- Last gear in the drive that spins a toy robot's torso. It must pass 58 mN m in normal running, yet let go when a hand stops the arms; the motor could force up to about 250.
- Driven by a 15-tooth pinion, module 0.6, 20 degrees, its profile shifted out by 0.3 module, centre 18.9 mm from the waist axis, for a step of 3.2 to 1.
- Runs round a 14 mm spindle, standing on six ribs of it between radius 6.5 and 8.3 mm.
- From above, a disc 18.4 mm across, keyed to the spindle, is pressed on it with 10 N, and 1.7 N more for each mm that it is lifted. The disc's face is cut to match this gear's.
- Housing: walls 16 mm from the axis; ceiling 3.8 mm above the ribs, open within radius 11.
- 190 rpm, greased, indoors.
- 100,000 a year.

The gear turns free on the spindle and drives through its top face, so an overload lifts the disc and harms no tooth.

- Six clutch teeth, 0.8 mm high with 30 degree flanks, sit at a mean radius of 8.15. At a friction of 0.2 they slip at (10 + 0.8 x 1.7) x 8.15 x tan 41.3°, about 81 mN m; friction in the disc's keys and on the ribs brings it to about 120. That lies between the 58 needed and the motor's 250. Steeper flanks would come closer to locking.
- Acetal slides on the spindle and keeps its tooth shape through many slips.
- 48 teeth give 3.2 to 1. The gear is 29.8 across, 1.1 clear of the walls.
- The hub is 19 mm wide to stand on the ribs and back the clutch teeth. A 1 mm web joins it to the rim.
- The gear is 3.2 thick, 0.6 under the ceiling; the clutch teeth rise into its opening.
- Its 14.3 bore runs free.

The part in FreeCAD (millimetres):

```python
"""Waist gear."""

import math
import FreeCAD as App
import Part
from FreeCAD import Vector

MODULE, PRESSURE_ANGLE, SHIFT, BACKLASH, MESH_PLAY = 0.6, 20, 0.3, 0.05, 0.1
SMALL_IDLER = 27
WAIST_GEAR = 48
FACE = 3.2
GEAR_WEB = 1
GEAR_RIM = 1.3


def polar(reach, angle):
    return Vector(reach * math.cos(math.radians(angle)), reach * math.sin(math.radians(angle)), 0)


SPINDLE_D = 14
CLUTCH_D = 18.4
CLUTCH_TEETH = 6
CLUTCH_TOOTH = 0.8
CLUTCH_RAMP = 30
RUN = 0.2


def hole(shape, d, a, b):
    """A parallel hole along z."""
    return shape.cut(Part.makeCylinder(d / 2, b - a, Vector(0, 0, a)))


def teeth(count):
    """The outline of an involute gear with a tooth on +x. Pinions are shifted out, their wheels in."""
    shift, angle = SHIFT if count < 30 else -SHIFT, math.radians(PRESSURE_ANGLE)
    pitch = MODULE * count / 2
    longer = MESH_PLAY if count >= SMALL_IDLER else 0  # keeps the contact ratio over 1.1 with all play taken up
    base, tip, root = pitch * math.cos(angle), pitch + MODULE * (1 + shift) + longer, pitch - MODULE * (1.35 - shift)

    def flank(r, k, side):
        roll = math.acos(min(base / r, 1))
        half = (math.pi / 2 + 2 * shift * math.tan(angle) - BACKLASH / MODULE) / count + math.tan(angle) - angle - math.tan(roll) + roll
        return polar(r, 360 * k / count + side * math.degrees(half))

    edges, radii = [], (root, (max(base, root) + tip) / 2 - 0.1, tip)
    for k in range(count):
        edges += [Part.Arc(*(flank(r, k, -1) for r in radii)).toShape(),
                  Part.LineSegment(flank(tip, k, -1), flank(tip, k, 1)).toShape(),
                  Part.Arc(*(flank(r, k, 1) for r in radii[::-1])).toShape(),
                  Part.LineSegment(flank(root, k, 1), flank(root, (k + 1) % count, -1)).toShape()]
    return Part.Face(Part.Wire(edges))


def rim_inside(count):
    return MODULE * (count / 2 - 1.55) - GEAR_RIM


def gear_wheel(count, width, hub):
    """Teeth on a rim, a web in the middle, and a hub of that radius."""
    wheel = teeth(count).extrude(Vector(0, 0, width))
    rim = rim_inside(count)
    depth = (width - GEAR_WEB) / 2
    for z in (0, (width + GEAR_WEB) / 2):
        foot = Vector(0, 0, z)
        wheel = wheel.cut(Part.makeCylinder(rim, depth, foot).cut(Part.makeCylinder(hub, depth, foot)))
    return wheel


def clutch_teeth(level):
    foot = 0.3 + CLUTCH_TOOTH / math.tan(math.radians(CLUTCH_RAMP))
    points = [Vector(SPINDLE_D / 2 + 0.3, y, level + z)
              for y, z in ((-foot, 0), (foot, 0), (0.3, CLUTCH_TOOTH), (-0.3, CLUTCH_TOOTH))]
    tooth = Part.Face(Part.makePolygon(points + points[:1])).extrude(Vector((CLUTCH_D - SPINDLE_D) / 2 - 0.5, 0, 0))
    return [tooth.rotated(Vector(0, 0, 0), Vector(0, 0, 1), 360 * k / CLUTCH_TEETH) for k in range(CLUTCH_TEETH)]


# runs free on the spindle, and drives it through the clutch
gear = gear_wheel(WAIST_GEAR, FACE, CLUTCH_D / 2 + 0.3)
gear = gear.multiFuse(clutch_teeth(FACE)).removeSplitter()
gear = hole(gear, SPINDLE_D + RUN + 0.1, 0, FACE)

result = gear
Part.show(result)
```
